- Job: carry and drive a 30 g walking toy as its left rear leg.
- Datum: crank pin axis at the leg's body-side plane; depth counts outward.
- A clear ABS bush, 4.6 mm across, turns on the crank pin and ends at depth 1.5. The leg must stay fixed to it for life. The pin's head, 3.6 mm across, ends at depth 2.25.
- The pin circles at 1.2 mm radius.
- A fixed guide peg, 2.4 mm across, stands 8 mm above the crank's centre and reaches depth 2.2.
- A body pad, 2 mm wide, runs from 3.7 to 6.9 mm below the crank's centre, at depth −0.55. It may take an inward push.
- An upper body pad, 4.2 mm wide, runs from 6 to 8.5 mm above the crank's centre, at depth −0.05. It may take an outward push.
- The sole touches the table 27.75 mm straight below the pin.
- A finger may push the foot with 2 N.
- Tools open in one line; no paint.
- 200,000 a year.

The pin moves the leg while the peg guides it, so it rocks by asin(1.2/8) = 8.6° each way. The peg also needs 2.4 mm of travel. With its own 2.4 mm and some spare, that gives a slot of 5.3 × 2.6 mm.

I mould the leg in clear ABS, the same plastic as the bush, so the two can be welded ultrasonically. It is a half shell with a 1.1 mm wall, open toward the body. Socket, slot and ribs can then all be cored from that side.

The outward side of each toe groove runs straight out along the tool's line, with at least 1° of draft, until it meets the skin. Round grooves sunk square to the foot's steep front would not leave the outer tool freely: the one nearest the rim would be undercut by about 0.13 mm and the next by 0.06 mm.

The socket seats the bush at depth 1.5 and leaves 0.1 mm beyond the pin's head, which turns inside it.

A short rib 5 to 6 mm below the pin carries a rubbing face 0.15 mm from the body pad. A foot pressed inward comes to bear there, so the crank pin need not hold the leg upright alone. The boss round the slot stops 0.15 mm short of the upper pad, which backs the leg's top when the foot is pushed outward.

The sole is a 4 mm radius that runs into 24° slopes. As the leg rocks only 8.6°, it always rolls on the radius. The sole is 1.2 mm thick.

CAD program (CadQuery, mm):

```python
"""Left rear leg."""

import math
import cadquery as cq

DRAFT = 1
PLAY = 0.2  # on the diameter of a running fit
END_PLAY = 0.1
LEAD_IN = 0.3
REAR_LEG = (  # place down the leg, low edge, high edge, rim, crown
    (-16.5, -6.9, 4.9, 0, 3.8),
    (-6, -7.3, 4.3, 0, 3.7),
    (2, -7, 3.9, 0, 3.7),
    (9, -5.6, 4.4, -0.4, 3.6),
    (16, -4, 5.5, -2.6, 3.2),
    (23, -6, 7.7, -4.9, 2.8),
    (29, -8.3, 9, -5.6, 2.8),
)
FULLNESS = 2.6  # toward the low and the high edge
ROUND_END = 6.1  # depth over which the upper end is rounded shut
WALL = 1.1
STEP = 2  # between sections
GROOVE_D, GROOVE_DEPTH = 0.9, 0.2
THROW, GUIDE = 1.2, 8
LEG_Y = 12.9
SOLE = (0, 27.75)  # ball of the foot: ahead of (-x) and below the socket
SOLE_R, SOLE_SLOPE, SOLE_WALL, SOLE_EDGE = 4, 24, 1.2, 0.7
TOES = (0.1, 0.18, 0.26)  # shares of the way round the foot
EJECTOR_DROPS, EJECTOR_D, EJECTOR_H = (12.5, 22.5), 3.2, 0.3  # flat lands inside a leg, below its socket
PIN_HEAD_D = 3.6
PIN_HEAD_L = 0.7
RETAINER_D, RETAINER_T, BOSS_FACE = 4.6, 1.55, 0.1
PEG_D = 2.4
PEG_Y = 15.1
LEG_RIB_Z, RUB_W, RUB_GAP = (-6, -5), 3.6, 0.15  # the rib under a socket, and its face that rubs on the body
LOW_PAD_Y = 12.35
SOCKET_WALL = 1
CRANK_Y = 9.9
CRANK_T = 2.9
RETAINER_Y = CRANK_Y + CRANK_T + END_PLAY / 2


def polar(radius, angle, about=(0, 0)):
    return about[0] + radius * math.cos(math.radians(angle)), about[1] + radius * math.sin(math.radians(angle))


def between(rows, x):
    """The row at x, on curves that pass through the given rows and never overshoot them."""
    k = min(max(sum(r[0] <= x for r in rows) - 1, 0), len(rows) - 2)
    h = rows[k + 1][0] - rows[k][0]
    t, row = (x - rows[k][0]) / h, []
    for i in range(1, len(rows[0])):
        rates = [(b[i] - a[i]) / (b[0] - a[0]) for a, b in zip(rows, rows[1:])]
        slopes = [rates[0], *(2 * p * q / (p + q) if p * q > 0 else 0 for p, q in zip(rates, rates[1:])), rates[-1]]
        row.append(
            (1 + 2 * t) * (1 - t) ** 2 * rows[k][i]
            + t * (1 - t) ** 2 * h * slopes[k]
            + t * t * (3 - 2 * t) * rows[k + 1][i]
            + t * t * (t - 1) * h * slopes[k + 1]
        )
    return row


def profile(x, inset=0):
    """Low edge, high edge, rim and crown at x, moved in by inset. A room reaches past the rim."""
    row, ahead = between(REAR_LEG, x), between(REAR_LEG, x + 0.1)
    low, high, rim, crown = (
        a + way * inset * math.hypot(1, (b - a) / 0.1) for a, b, way in zip(row, ahead, (1, -1, 0, -1))
    )
    if inset:
        rim -= 0.3
    middle = (low + high) / 2
    within = x - REAR_LEG[0][0]
    if within < ROUND_END:
        share = math.sqrt(1 - ((ROUND_END - within) / (ROUND_END - inset)) ** 2)
        low, high, crown = middle + (low - middle) * share, middle + (high - middle) * share, rim + (crown - rim) * share
    return low, high, rim, crown


def spaced(points, count, bends=0):
    """Places along a run of points at even steps; with bends, closer where it turns."""
    legs = [[v - u for u, v in zip(a, b)] for a, b in zip(points, points[1:])]
    turns = [0, *(abs(math.atan2(a[0] * b[1] - a[1] * b[0], a[0] * b[0] + a[1] * b[1])) for a, b in zip(legs, legs[1:]))]
    run = [0]
    for leg, turn in zip(legs, turns):
        run.append(run[-1] + math.hypot(*leg) + bends * turn)
    places = []
    for k in range(count + 1):
        s = run[-1] * k / count
        i = min(sum(v <= s for v in run), len(legs)) - 1
        places.append([u + d * (s - run[i]) / (run[i + 1] - run[i]) for u, d in zip(points[i], legs[i])])
    return places


def section(x, inset=0):
    """Points from the low edge over the crown to the high edge; both sides lean in by the draft."""
    low, high, rim, crown = profile(x, inset)
    middle, rise, sides = (low + high) / 2, crown - rim, []
    for i, edge in enumerate((low, high)):
        steep = min(math.hypot(1, (profile(x + 0.002, inset)[i] - edge) / 0.002), 4)
        lean = math.copysign(math.tan(math.radians(DRAFT * 1.2)) * steep * rise, edge - middle)
        arc = []
        for k in range(121):
            c, s = math.cos(k * math.pi / 240), math.sin(k * math.pi / 240)
            size = (abs(c) ** FULLNESS + s**FULLNESS) ** (1 / FULLNESS)
            arc.append((c / size, s / size))
        sides.append(spaced([(middle + (edge - middle - lean * up) * out, up * rise) for out, up in arc], 11, rise / 2))
    return [cq.Vector(across, -(rim + up), -x) for across, up in sides[0] + sides[1][-2::-1]]


def stations(inset=0):
    """Where the sections stand: at even steps along the outline, so closer at the round end."""
    first = REAR_LEG[0][0] + inset + ROUND_END / 100
    last = REAR_LEG[-1][0] + 0.3 * inset
    fine = [first + (last - first) * (1 - math.cos(k * math.pi / 200)) / 2 for k in range(201)]
    edges = [(x, *(v / 1.5 for v in profile(x, inset)[:2])) for x in fine]
    return [p[0] for p in spaced(edges, round(sum(map(math.dist, edges, edges[1:])) / STEP))]


def lofted(inset=0):
    """The solid half; with inset, the room inside it."""
    wires = []
    for x in stations(inset):
        points = section(x, inset)
        wires.append(
            cq.Wire.assembleEdges(
                [
                    cq.Edge.makeSpline(points, parameters=list(range(len(points)))),
                    cq.Edge.makeLine(points[-1], points[0]),
                ]
            )
        )
    return cq.Workplane(obj=cq.Solid.makeLoft(wires))


def toe_groove(points, outward):
    """A round-bottomed line up a foot's front, through points of it; toward -y it runs straight out with draft, so the outer tool draws off."""
    r, reach, wires = GROOVE_D / 2, 2, []
    lean = reach * math.tan(math.radians(DRAFT * 1.2))
    for p in points:
        centre = p + outward * (r - GROOVE_DEPTH)
        deep, bottom, clear, clear_end, deep_end = [
            centre + cq.Vector(x, y, 0) for x, y in ((r, 0), (0, r), (-r, 0), (-r, -reach), (r + lean, -reach))
        ]
        wires.append(
            cq.Wire.assembleEdges(
                [
                    cq.Edge.makeThreePointArc(deep, bottom, clear),
                    cq.Edge.makeLine(clear, clear_end),
                    cq.Edge.makeLine(clear_end, deep_end),
                    cq.Edge.makeLine(deep_end, deep),
                ]
            )
        )
    return cq.Workplane(obj=cq.Solid.makeLoft(wires))


def under_sole(inset=0):
    """All that lies below a foot's rocker sole."""
    x, drop = SOLE
    centre, r = (x, SOLE_R - drop), SOLE_R - inset
    toe, heel = polar(r, 270 - SOLE_SLOPE, centre), polar(r, 270 + SOLE_SLOPE, centre)
    ahead, behind = polar(16, 180 - SOLE_SLOPE, toe), polar(16, SOLE_SLOPE, heel)
    lean = math.tan(math.radians(DRAFT))
    ground = (
        cq.Workplane("XZ", origin=(0, 8, -3 * lean))
        .moveTo(*toe)
        .threePointArc(polar(r, 270, centre), heel)
        .lineTo(*behind)
        .lineTo(behind[0], -drop - 5)
        .lineTo(ahead[0], -drop - 5)
        .lineTo(*ahead)
        .close()
    )
    face = cq.Face.makeFromWires(ground.val())
    return cq.Workplane(obj=cq.Solid.extrudeLinear(face, cq.Vector(0, -16, 16 * lean)))


slot = (2 * THROW + PEG_D + 0.5, PEG_D + PLAY)
rib_z, rib_h = sum(LEG_RIB_Z) / 2, LEG_RIB_Z[1] - LEG_RIB_Z[0]

# the rib hangs on a web
bosses = (
    cq.Workplane("XZ", origin=(0, -BOSS_FACE, 0))
    .circle(RETAINER_D / 2 + SOCKET_WALL)
    .extrude(5, taper=-DRAFT)
)
for boss in (
    cq.Workplane("XZ", origin=(0, -BOSS_FACE, GUIDE)).slot2D(slot[0] + 2 * SOCKET_WALL, slot[1] + 2 * SOCKET_WALL, 90),
    cq.Workplane("XZ", origin=(0, -BOSS_FACE, rib_z)).rect(RUB_W + 0.2, rib_h),
    cq.Workplane("XZ", origin=(0, -BOSS_FACE, rib_z + 1.5)).rect(SOCKET_WALL, 3),
):
    bosses = bosses.union(boss.extrude(5, taper=-DRAFT))

room = lofted(WALL).cut(under_sole(SOLE_WALL)).cut(bosses)
for drop in EJECTOR_DROPS:
    low, high, _, crown = profile(drop, WALL)
    land = cq.Plane(origin=((low + high) / 2, EJECTOR_H - crown, -drop), xDir=(0.6, 0, 0.8), normal=(0, -1, 0))
    room = room.cut(cq.Workplane(land).circle(EJECTOR_D / 2).extrude(EJECTOR_H + 1, taper=-DRAFT))

leg = lofted().cut(under_sole())
flank = leg.faces().sort(lambda f: f.Area()).last()
leg = flank.edges().filter(lambda e: e.BoundingBox().zmax < -20).fillet(SOLE_EDGE)
leg = leg.cut(room)

# the rib's face that rubs on the body
rub_y = LEG_Y - LOW_PAD_Y - RUB_GAP
rub_l = rub_y + 0.5
grow = rub_l * math.tan(math.radians(DRAFT))
leg = leg.union(
    cq.Workplane("XZ", origin=(0, rub_y, rib_z))
    .rect(RUB_W, rib_h - 0.1)
    .workplane(offset=rub_l)
    .rect(RUB_W + 2 * grow, rib_h - 0.1 + 2 * grow)
    .loft(ruled=True)
)

leg = leg.cut(cq.Workplane("XZ", origin=(0, 1, GUIDE)).slot2D(*slot, 90).extrude(1 + PEG_Y - LEG_Y + 0.25))

# the retainer's seat, and room for the crank pin's head
r, seat_r = (PIN_HEAD_D + PLAY) / 2, RETAINER_D / 2
seat = LEG_Y - RETAINER_Y - RETAINER_T
floor = seat - PIN_HEAD_L - 1.5 * END_PLAY
leg = leg.cut(
    cq.Workplane("XY")
    .polyline(
        [
            (0, 0),
            (0, floor),
            (r - 0.5, floor),
            (r, floor + 0.5),
            (r, seat),
            (seat_r, seat),
            (seat_r, -BOSS_FACE - LEAD_IN),
            (seat_r + LEAD_IN + BOSS_FACE, 0),
        ]
    )
    .close()
    .revolve(360, (0, 0, 0), (0, 1, 0))
)

ring = [section(SOLE[1] - up) for up in (0.5, 3, 5.5, 7.5)]
for share in TOES:
    i = round(share * (len(ring[0]) - 1))
    points = [p[i] for p in ring]
    outward = (ring[1][i + 1] - points[1]).cross(cq.Vector(0, 0, 1)).normalized()
    outward = outward * -math.copysign(1, outward.x)
    leg = leg.cut(toe_groove([*points[:3], points[3] + outward * 0.4], outward))

result = leg
```
